- Joins one pad under an SFP edge card to a hole in the host board; 1,500,000 a year.
- Datum (mm): x back from the port's mouth, y from this contact's own plane, z up from the board.
- Card: 0.9 to 1.1 thick, middle at z 6.25, sliding in along x. Touch the pad at x 41.6, y -0.2, with at least 0.3 N.
- The card runs in a slot 1.2 high; below it, a groove is free for this part, 0.42 wide at its mouth and narrowing to 0.33 at x 44.8.
- Plastic is moulded round the part behind x 49.8 and above z 0.8, and must hold it against about 19 N from below.
- Board: plated hole 0.46 at x 50.95, y 0; no solder.
- The next contact runs at z 7.25 and drops at x 53.8.
- Duty: 0.5 A, 100 matings, -40 to +85 °C.

A flat blank of phosphor bronze, 0.2 thick, does the whole job. It is stamped and gold-plated in its lead frame. The beam bends in the plane of the strip, so the die sets its stiffness and no forming angle can spoil it.

The beam deepens from about 0.34 behind the crest to 0.70 at the plastic, which spreads the stress. A card 1.0 thick moves the rounded crest by 0.38, for an estimated 0.7 N and 360 MPa. With a thin card against the far side of the slot, about 0.35 N should remain, to be tested. The tip starts 0.62 from the card's middle, outside the slot's half-height of 0.6, so a card meets the ramp and not the end.

Two 15° bends set the beam 0.2 over to its pad. The body turns down at x = 51.5 to shoulders 1.8 wide, which bear in the plastic. The tail is set 0.55 forward. It is 0.58 across its eye, and the 0.46 hole squeezes it.

CAD program (CadQuery, mm):

```python
"""Contact A."""

from math import cos, radians, sin, tan
import cadquery as cq

T, R = 0.25, 0.3  # the cage's sheet and its inside bend radius; this part's are LEAF and JOG_R
SNUG = 0.05
PLAY = 0.15
PORT_H = 8.95
MODULE_H, SEAT = 8.55, 47.5  # its stop bears on the mouth, and its rear end lies at SEAT
PORT_L = 48.8
CARD_T = 1.0
CARD_UP = 2.25
PITCH = 0.8
STAGGER = 0.2
SEPARATOR_H = 5.8
L = 60.0
H = 2 * (PORT_H + T) + SEPARATOR_H
MID = H / 2
DECK_L = 39.5  # rear end of the cage's sheet deck above this port; the connector's nose begins PLAY behind it
BACK = L + R - SNUG
NOSE_X = DECK_L + PLAY
CARD_Z = MID - ((SEPARATOR_H + PORT_H - MODULE_H + CARD_T) / 2 + CARD_UP)  # the beam touches the card's lower side
WAFER_X = PORT_L + 1.0
LEAF, LEAD_W, LEAD_Z, LEAD_CORNER = 0.2, 0.7, 1.0, 1.2
LEAD_X = 51.5
CONTACT_X, HEAD = SEAT - 5.9, 1.0  # where the beam bears on its pad; length of each ramp
BEAM_ZS, TIP_Z = (0.58, 0.03, 0.62), 0.8  # neck, crest and tip from the card's middle: a card spreads each beam by 0.38, at 0.7 N
ANCHOR, ANCHOR_Z = (1.8, 1.3), 0.2
TAIL, TAIL_SET = (2.1, 0.58, 0.34, 0.25), 0.55  # for plated holes of 0.46; set forward and back by turns, so that they lie 1.36 apart or more
WAY = -1  # the way its tail is set
JOG_X, JOG_ANGLE, JOG_R = WAFER_X - 0.8, 15, 0.6
JOG_RUN = (STAGGER - 2 * (JOG_R + LEAF / 2) * (1 - cos(radians(JOG_ANGLE)))) / sin(radians(JOG_ANGLE))


def needle_eye(length, width, neck, eye):
    """A press-fit pin that hangs from the anchor's foot."""
    return (
        cq.Workplane("XZ", origin=(LEAD_X + WAY * TAIL_SET, 0, ANCHOR_Z))
        .moveTo(-neck / 2, 0)
        .lineTo(neck / 2, 0)
        .lineTo(neck / 2, -0.12 * length)
        .threePointArc((width / 2, -0.48 * length), (neck / 2, -0.84 * length))
        .lineTo(neck / 6, -length)
        .lineTo(-neck / 6, -length)
        .lineTo(-neck / 2, -0.84 * length)
        .threePointArc((-width / 2, -0.48 * length), (-neck / 2, -0.12 * length))
        .close()
        .moveTo(0, -0.48 * length)
        .ellipse(eye / 2, 0.3 * length)
        .extrude(PITCH, both=True)
    )


def beam_and_lead():
    """The contact's body, from the tip of its beam to its anchor."""
    z = CARD_Z - LEAD_Z
    neck, crest, tip = [CARD_Z - up for up in BEAM_ZS]
    half = LEAD_W / 2
    outer, inner = LEAD_W + half, LEAD_W - half  # bend radii of the lead's two edges
    setback = LEAD_W * tan(radians(22.5))
    x1, z1 = LEAD_X - LEAD_CORNER - setback, z - LEAD_W  # centre of the upper bend
    x2, z2 = LEAD_X - LEAD_W, z - LEAD_CORNER - setback  # centre of the lower bend
    k = sin(radians(45))
    return (
        cq.Workplane("XZ")
        .moveTo(CONTACT_X - HEAD, tip)
        .lineTo(CONTACT_X, crest)
        .lineTo(CONTACT_X + HEAD, neck)
        .lineTo(WAFER_X, z + half)
        .lineTo(x1, z + half)
        .tangentArcPoint((x1 + outer * k, z1 + outer * k), relative=False)
        .lineTo(x2 + outer * k, z2 + outer * k)
        .tangentArcPoint((x2 + outer, z2), relative=False)
        .lineTo(LEAD_X + half, ANCHOR_Z)
        .lineTo(LEAD_X - half, ANCHOR_Z)
        .lineTo(x2 + inner, z2)
        .tangentArcPoint((x2 + inner * k, z2 + inner * k), relative=False)
        .lineTo(x1 + inner * k, z1 + inner * k)
        .tangentArcPoint((x1, z - half), relative=False)
        .lineTo(WAFER_X, z - half)
        .lineTo(CONTACT_X - HEAD, CARD_Z - TIP_Z)
        .close()
        .extrude(PITCH, both=True)
        .edges("|Y")
        .edges(cq.selectors.BoxSelector((CONTACT_X - 0.1, -1, 0), (CONTACT_X + HEAD + 0.1, 1, H)))
        .fillet(0.6)
    )


def jog():
    """The formed sheet, which sets the beam over to its row of pads."""
    s, c = sin(radians(JOG_ANGLE)), cos(radians(JOG_ANGLE))
    r_in, r_out = JOG_R, JOG_R + LEAF
    r_mid = JOG_R + LEAF / 2
    end_x = JOG_X - 2 * r_mid * s - JOG_RUN * c
    y1, y2 = -r_mid, r_mid - STAGGER  # centres of the two bends
    return (
        cq.Workplane("XY")
        .moveTo(BACK, LEAF / 2)
        .lineTo(JOG_X, LEAF / 2)
        .tangentArcPoint((JOG_X - r_out * s, y1 + r_out * c), relative=False)
        .lineTo(end_x + r_in * s, y2 - r_in * c)
        .tangentArcPoint((end_x, LEAF / 2 - STAGGER), relative=False)
        .lineTo(NOSE_X, LEAF / 2 - STAGGER)
        .lineTo(NOSE_X, -LEAF / 2 - STAGGER)
        .lineTo(end_x, -LEAF / 2 - STAGGER)
        .tangentArcPoint((end_x + r_out * s, y2 - r_out * c), relative=False)
        .lineTo(JOG_X - r_in * s, y1 + r_in * c)
        .tangentArcPoint((JOG_X, -LEAF / 2), relative=False)
        .lineTo(BACK, -LEAF / 2)
        .close()
        .extrude(H, both=True)
    )


# its shoulders bear in the wafer
anchor = (
    cq.Workplane("XZ", origin=(LEAD_X, 0, ANCHOR_Z + ANCHOR[1] / 2))
    .rect(*ANCHOR)
    .extrude(PITCH, both=True)
)

result = beam_and_lead().union(anchor).union(needle_eye(*TAIL)).intersect(jog())
```
